Thin-walled 50 mL conical tubes crack in a centrifuge unless their cone is well supported. This part is the seat under one tube.

Heights are from the bucket's floor.

- Tube: flat tip 5 mm in diameter, cone widening to 29.3 mm over 15 mm of height. Filled, it weighs 65 g.
- The seat stands in a round hole, 30.3 mm at the floor and slightly wider above, and must lift out for cleaning.
- A strap 20 mm wide and 1.6 mm thick crosses the floor beneath it.
- The tube's tip may sit at most 8 mm high.
- Load: at 5,000 rpm, with the tube's mass about 100 mm from the axis, 0.065 × 0.1 × 523.6² ≈ 1.8 kN straight down.
- Autoclaved at 121 °C; meets spilt samples and 70% ethanol.
- 8,000 a year.

The load comes straight down, so the seat should be stiff downwards but without thick lumps that sink in moulding. I mould it in PP and core it from below.

The top is a cone matching the tube, from the 5 mm tip to 26.9 mm across. It supports 13.5 of the cone's 15 mm. The tip sits 4.5 mm above the floor.

Underneath are a central post, eight ribs 1.5 mm wide at the foot and a 2 mm outer wall. Together they offer about 360 mm², so 1.8 kN gives 5 MPa. The tube's cone also wedges the seat outwards: without friction, the hoop tension is 1.8 kN × (15 / 12.15) / 2π ≈ 0.35 kN. Over the 90 mm² of a cut from axis to rim between ribs, that is 4 MPa. PP yields at about 30 MPa, so both are safe. The skin between ribs is about 3 mm thick.

A channel 21 mm wide and 1.6 mm deep takes the strap. Its depth equals the strap's thickness, so strap and floor share the load. The body is 29.9 mm in diameter, 0.4 mm smaller than the hole, and drops out when the holder is turned over.

CAD program (FreeCAD, mm):

```python
"""Tube cushion. A rigid seat for the cone of a 50 mL tube; its ribs lead the load straight down to the bucket's floor."""

import math

import FreeCAD as App
import Part
from FreeCAD import Vector

TUBE_HOLE = 30.5
TUBE_D = 29.3
TUBE_CONE = 15
TUBE_TIP_D = 5
STRAP_W = 20
STRAP_T = 1.6
CUSHION_T = 4.5


def turned(*points):
    """A solid of revolution about z through (r, z) points."""
    corners = [Vector(x, 0, z) for x, z in points]
    section = Part.Face(Part.makePolygon(corners + corners[:1]))
    return section.revolve(Vector(0, 0, 0), Vector(0, 0, 1), 360)


def rectangle(length, width, z):
    """A rectangular wire centred on the z axis at height z."""
    x, y = length / 2, width / 2
    corners = [Vector(-x, -y, z), Vector(x, -y, z), Vector(x, y, z), Vector(-x, y, z)]
    return Part.makePolygon(corners + corners[:1])


r, mouth, rise = TUBE_HOLE / 2 - 0.3, TUBE_D / 2 - 1.2, 2 * TUBE_CONE / (TUBE_D - TUBE_TIP_D)
cone = lambda radius: CUSHION_T + (radius - TUBE_TIP_D / 2) * rise

pockets = turned((5.5, 0), (r - 2, 0), (r - 2.15, cone(r - 2.15) - 4.8), (5.55, cone(5.55) - 4.8))
# The ribs get thinner towards the floor, by 0.6 degrees a side
taper = 2 * cone(r) * math.tan(math.radians(0.6))
rib = Part.makeLoft(
    [rectangle(TUBE_HOLE, 1.9, cone(r)), rectangle(TUBE_HOLE - taper, 1.9 - taper, 0)], True, True
)
for a in range(0, 180, 45):
    pockets = pockets.cut(rib.rotated(Vector(0, 0, 0), Vector(0, 0, 1), a))

cushion = turned((0, 0), (r, 0), (r, STRAP_T), (r - 0.2, cone(mouth)), (mouth, cone(mouth)), (TUBE_TIP_D / 2, CUSHION_T), (0, CUSHION_T))
cushion = cushion.cut(pockets)
strap = Part.makeBox(TUBE_HOLE, STRAP_W + 1, STRAP_T, Vector(-TUBE_HOLE / 2, -(STRAP_W + 1) / 2, 0))
cushion = cushion.cut(strap)

result = cushion
Part.show(result)
```
